This rotor draws air through a robot vacuum. Datum: the upper face of the fan housing's floor, and the vertical motor axis.

- Air enters upward through a 22 mm hole in the floor and leaves sideways into a scroll, whose wall is nowhere closer than 28 mm to the axis.
- The motor hangs above. Its 2 mm shaft ends 1.5 mm above the datum and is knurled to 2.07 mm over its last 4.8 mm.
- The cover is 8.1 mm above the datum. Two screw heads, 8 mm from the axis, hang down to 6.8 mm.
- 11,000 rpm, clockwise from above; 3.5 W motor.
- Wanted: 5 mbar.
- The air is filtered, at -10 to 45 °C.
- 50,000 a year, fitted with a hand press.

Pressure comes from tip speed. At 52 mm and 11,000 rpm the tip runs at 30 m/s, and half of 1.2 × 30² is 540 Pa, just above the 5 mbar wanted. That leaves 2 mm to the scroll's wall.

Eleven backward-curved blades hang under a disc 1.1 mm thick. They begin at 10.5 mm radius, just inside the edge of the air inlet, and are 4.7 mm high. The underside is open, so the part leaves a simple two-part mould. The blades run 0.6 mm above the floor to limit leakage, and the disc's top stays 0.4 mm below the screw heads.

PA6 is tough enough to be pressed on a knurl without splitting. The 1.98 mm bore is blind: the shaft's tip stops on its floor and sets both gaps, so the hand press needs no gauge. The gate lies close to the axis, for balance.

CAD program (build123d, mm):

```python
"""Impeller. Backward-curved blades under a disc; it turns clockwise from above. The datum, the upper face of the housing's floor, is at z = 10.9 (Z_DECK)."""

import math
from build123d import *

DRAFT = 0.6
KNURL_FIT = 0.02
LEAD_IN = 0.3
CUT = Mode.SUBTRACT
Z_DECK = 10.9
IMPELLER_R = 26
EYE_R = 11
BLADES = 11
Z_SCROLL = 19
Z_FAN_TIP = Z_DECK + 1.5


def polar(r, degrees, x=0, y=0):
    return (x + r * math.cos(math.radians(degrees)), y + r * math.sin(math.radians(degrees)))


def discs(d, *spots):
    with BuildSketch() as sketch:
        with Locations(*(spots or [(0, 0)])):
            Circle(d / 2)
    return sketch.sketch


def column(sketch, z0, z1, taper=DRAFT):
    """The sketch drawn from z0 to z1, narrowing toward z1 by the draft."""
    root = Plane((0, 0, z0), z_dir=(0, 0, z1 - z0))
    solids = [Solid.extrude(face.moved(Pos(0, 0, z0)), (0, 0, z1 - z0)) for face in sketch.faces()]
    if taper:
        solids = [s.draft([f for f in s.faces() if abs(f.normal_at().Z) < 0.5], root, taper) for s in solids]
    return Part(solids)


def pad(sketch, z0, z1, taper=DRAFT, mode=Mode.ADD):
    add(column(sketch, z0, z1, taper), mode=mode)


def pocket(sketch, mouth, floor, taper=DRAFT):
    pad(sketch, mouth, floor, taper, CUT)


def bore(d, spots, z0, z1):
    pocket(discs(d, *spots), z0, z1, 0)


def lead_in(d, spots, mouth, way, size=LEAD_IN):
    """A chamfer at the mouth of a bore that runs up (1) or down (-1)."""
    for spot in spots:
        add(Solid.make_cone(d / 2 + size, d / 2 - 0.1, size + 0.1, Plane((*spot, mouth), z_dir=(0, 0, way))), mode=CUT)


top, under = Z_SCROLL - 1.7, Z_SCROLL - 2.8
with BuildSketch() as blades:
    with BuildLine(mode=Mode.PRIVATE):
        camber = ThreePointArc(polar(EYE_R, 0), polar(18, 32), polar(IMPELLER_R - 0.7, 55))
    with PolarLocations(0, BLADES):
        SlotArc(camber, 1.1)
with BuildPart() as impeller:
    pad(discs(2 * IMPELLER_R), under, top, 0)
    pad(blades.sketch + discs(5.4), under, Z_DECK + 0.6, 1)
    bore(2 - KNURL_FIT, [(0, 0)], Z_FAN_TIP, top)  # blind: the shaft's tip sets the gaps above and below
    lead_in(2, [(0, 0)], top, -1)

result = impeller.part
```
